A shrink tunnel stands on a cabinet 520 mm deep and 196 mm high. This part closes the front, from the left end to the recessed control bay. Datum: the cabinet's lower left front corner.
- The end wall's inner face lies 1.5 mm in from the corner; its front edge starts 32 mm behind the front face. Weld to it.
- The bay's frame starts 483 mm from the corner, its face 6 mm behind the front. Weld to its edge.
- The tub is welded on top.
- A leg bears on the front face, with M8 bolts 60 and 129 mm from the corner, 13 mm up.
- The floor panel is held from below by 4.2 mm tapping screws, 173 and 463 mm from the corner and 14 mm behind the front.
- A leg carries up to 1080 N through four bolts, two of them here.
- Dry indoor use; 300 a year.

The wall has to join four neighbours and carry a leg, so I fold a shallow tray from 1.5 mm DC01. It is laser cut, bent on the brake, and powder coated once the stand is welded.

Top and bottom flanges are 25 mm deep: one gives the tub a seat, the other takes the floor screws in 3.2 mm pilot holes. The return at the end is 39 mm deep. The end wall starts at 32 mm, which leaves a 7 mm lap for welding. At the bay the return is only 14 mm deep; the frame begins at 6 mm, so 8 mm remain to weld against.

The leg's bolts pass through 9 mm holes. With 1080 N shared by four bolts, each presses on the sheet with 270 / (8 x 1.5) = 22.5 N/mm², which is little for this steel. The flanges stop short of the corners, so that the four bends don't collide.

The part in build123d (millimetres):

```python
"""Cabinet left front."""

from build123d import *

X, Y, Z = Vector(1, 0, 0), Vector(0, 1, 0), Vector(0, 0, 1)
SIDES = (-1, 1)
CUT = Mode.SUBTRACT
SHEET = 1.5
STOUT = 2
CLEAR = {3: 3.4, 4: 4.5, 5: 5.5, 6: 6.6, 8: 9, 12: 13}
PILOT = 3.2  # for 4.2 tapping screws
CAB_L, CAB_W, CAB_H, CAB_Z = 1466, 520, 196, 361
CAB_FLANGE = 25
CAB_RETURN = 39
BAY_L = 500
BAY_RETURN = 14
FLOOR_PANEL_X = BAY_L / 2
FLOOR_SCREWS = [(x, s * 246) for x in (20, 310) for s in SIDES] + [(469, s * 90) for s in SIDES]
LEG_BOLTS_X = (62, 131)
LEG_BOLT_Z = 374
LEG_X = CAB_L / 2 + STOUT


def block(xs, ys, zs, mode=Mode.ADD):
    """A box between two values on each axis."""
    with Locations([tuple(sum(pair) / 2 for pair in (xs, ys, zs))]):
        Box(*(abs(b - a) for a, b in (xs, ys, zs)), mode=mode)


def rounds(axis, places, d, span, mode=Mode.ADD):
    """Cylinders along X, Y or Z over span; places are their other two coordinates, in the order x, y, z."""
    k = (X, Y, Z).index(axis)
    with Locations([Plane((*p[:k], sum(span) / 2, *p[k:]), z_dir=axis).location for p in places]):
        Cylinder(d / 2, abs(span[1] - span[0]), mode=mode)


def holes(axis, places, d, span):
    rounds(axis, places, d, span, CUT)


def outline(corners, radius=0):
    """A flat face through corners, which radius rounds."""
    face = Face(Wire.make_polygon([Vector(*c) for c in corners]))
    return face.fillet_2d(radius, face.vertices()) if radius else face


def flange(a, b, out, up, t, high, high_b=None, corner=0):
    """Folds a flange square toward up, with inside radius t, on the edge a-b of a flat's inner face. out leaves the flat; high is over the outside."""
    a, b = Vector(a), Vector(b)
    middle = (out - up).normalized()
    arcs = [Edge.make_three_point_arc(*(a + up * t + way * r for way in (-up, middle, out))) for r in (t, 2 * t)]
    ends = [Edge.make_line(arcs[0] @ k, arcs[1] @ k) for k in (0, 1)]
    extrude(Face(Wire.combine(arcs + ends)[0]), (b - a).length, dir=(b - a).normalized())
    root = (out + up) * t
    leaf = outline([a + root, b + root, b + root + up * ((high_b or high) - 2 * t), a + root + up * (high - 2 * t)])
    if corner:
        leaf = leaf.fillet_2d(corner, leaf.vertices().sort_by(Axis((0, 0, 0), up))[2:])
    extrude(leaf, t, dir=out)


def cabinet_side(start, first_return):
    """A wall from x = start to the cabinet's end. Origin: on the outer face's lower edge, at the cabinet's middle; the inside is toward +y."""
    bend = 2 * SHEET
    left, right = start + bend, CAB_L / 2 - SHEET - bend
    with BuildPart() as side:
        block((left, right), (0, SHEET), (bend, CAB_H - bend))
        for z, out in ((bend, -Z), (CAB_H - bend, Z)):
            flange((left + SHEET, SHEET, z), (right - SHEET, SHEET, z), out, Y, SHEET, CAB_FLANGE)
        for x, out, high in ((left, -X, first_return), (right, X, CAB_RETURN)):
            flange((x, SHEET, bend + SHEET), (x, SHEET, CAB_H - bend - SHEET), out, Y, SHEET, high)
        holes(Y, [(s * (LEG_X - x), LEG_BOLT_Z - CAB_Z) for s in SIDES for x in LEG_BOLTS_X], CLEAR[8], (0, SHEET))
        holes(Z, [(s * (FLOOR_PANEL_X + x), CAB_W / 2 - y) for s in SIDES for x, y in FLOOR_SCREWS[1:4:2]], PILOT, (0, SHEET))
    return side.part


def make_cabinet_right_front():
    return cabinet_side(BAY_L / 2, BAY_RETURN)


part = make_cabinet_right_front()
about = Plane.YZ

with BuildPart() as piece:
    add(part)
    mirror(about=about, mode=Mode.REPLACE)

result = piece.part
```
